Design the shaft-side ring of a separable roller bearing, 200,000 a year. Datum: the shaft's shoulder, against which the ring sits.

- Shaft: 30 mm k5, shoulder fillet up to R1, seat 16 mm long. The ring is warmed to fit.
- Rollers: 13, each 9 × 10 mm, in an outer raceway of 55.52 mm; total diametral clearance 0.040 mm. When thrust acts, their ends lie at 3 and 13 mm. They carry load from 3.5 to 12.5 mm.
- Thrust: 500 N, pushing the ring toward the rollers. The other way the shaft draws back 0.8 mm, and the rollers must keep their full support.
- Radial load: up to 14.2 kN on one roller.
- Cage bore: 42.6 mm, to be cleared by 0.3 mm a side.
- The ring enters the rollers by hand, unseen, with the shaft level. The top ones then hang up to 0.8 mm low.
- Gear oil, up to 100 °C.

The clearance sets the raceway at 55.52 − 2 × 9 − 0.04 = 37.48 mm. Thrust acts one way only, so one flange is enough, and the other end stays open to enter the rollers. The flange is 3 mm thick to meet the rollers' ends, and 41.2 mm across, which leaves 0.7 mm a side to the cage.

The free end has a 20° bevel, 2.5 mm long and 0.91 mm deep, which gets under rollers hanging 0.8 mm low. At this angle a 2.2 mm bevel would be only as deep as they hang. The raceway still reaches 13.5 mm, which allows 1.0 mm of float.

The material is 100Cr6, forged, turned from both ends, hardened to about 61 HRC and ground. An undercut at the flange's root, 0.5 mm wide and about 0.15 mm deep, lets the wheel run out just short of the rollers' track. The bore's edge at the shoulder is R1.5, to clear the R1 fillet after grinding. The raceway is superfinished, and the ring is oiled against rust.

The model, in CadQuery:

```python
"""Inner ring."""

from math import radians, tan
import cadquery as cq

BORE = 30
WIDTH = 16
ROLLER_D = 9
ROLLER_L = 10
ROLLER_CORNER = 0.5
PITCH_D = 46.5
RADIAL_PLAY = 0.04  # normal class, ISO 5753, set by the choice of sorted rollers
EDGE_BREAK, FINE_BREAK = 0.3, 0.15
SEAT_EDGE = 1.5  # 1.1 is left after grinding, which clears the R1 fillet at a shaft's or housing's shoulder, ISO 582
UNDERCUT_W = ROLLER_CORNER  # it lies in the raceway only, and ends where the rollers' track begins
UNDERCUT_ROOT = 0.25
INNER_RACE_D = PITCH_D - ROLLER_D - RADIAL_PLAY / 2
FLANGE_D = 41.2
FLANGE_T = (WIDTH - ROLLER_L) / 2
INNER_EDGE = 1  # on the flange's rim, and at the bore's free end, where ISO 15 asks for 0.6
LEAD_IN = 2.5  # this bevel is deeper than the rollers hang, and lifts them as the ring goes in
LEAD_ANGLE = 20
NOSE_D = INNER_RACE_D - 2 * LEAD_IN * tan(radians(LEAD_ANGLE))


def corner(x, y):
    """The corner of a sketch that lies at this point."""
    return cq.selectors.NearestToPointSelector((x, y, 0))


bore, race, flange = BORE / 2, INNER_RACE_D / 2, FLANGE_D / 2
root = (race - UNDERCUT_W, FLANGE_T)
section = (
    cq.Sketch()
    .polygon([(bore, 0), (flange, 0), (flange, FLANGE_T), root, (race, FLANGE_T + UNDERCUT_W),
              (race, WIDTH - LEAD_IN), (NOSE_D / 2, WIDTH), (bore, WIDTH), (bore, 0)])
    .vertices(corner(bore, 0)).fillet(SEAT_EDGE).reset()
    .vertices(corner(bore, WIDTH)).fillet(INNER_EDGE).reset()
    .vertices(corner(flange, 0)).fillet(INNER_EDGE).reset()
    .vertices(corner(*root)).fillet(UNDERCUT_ROOT).reset()
    .vertices(corner(flange, FLANGE_T)).chamfer(EDGE_BREAK).reset()
    .vertices(corner(NOSE_D / 2, WIDTH)).chamfer(FINE_BREAK).reset()
)
ring = cq.Workplane("XZ").placeSketch(section).revolve(360, (0, 0, 0), (0, 1, 0))

result = ring
```
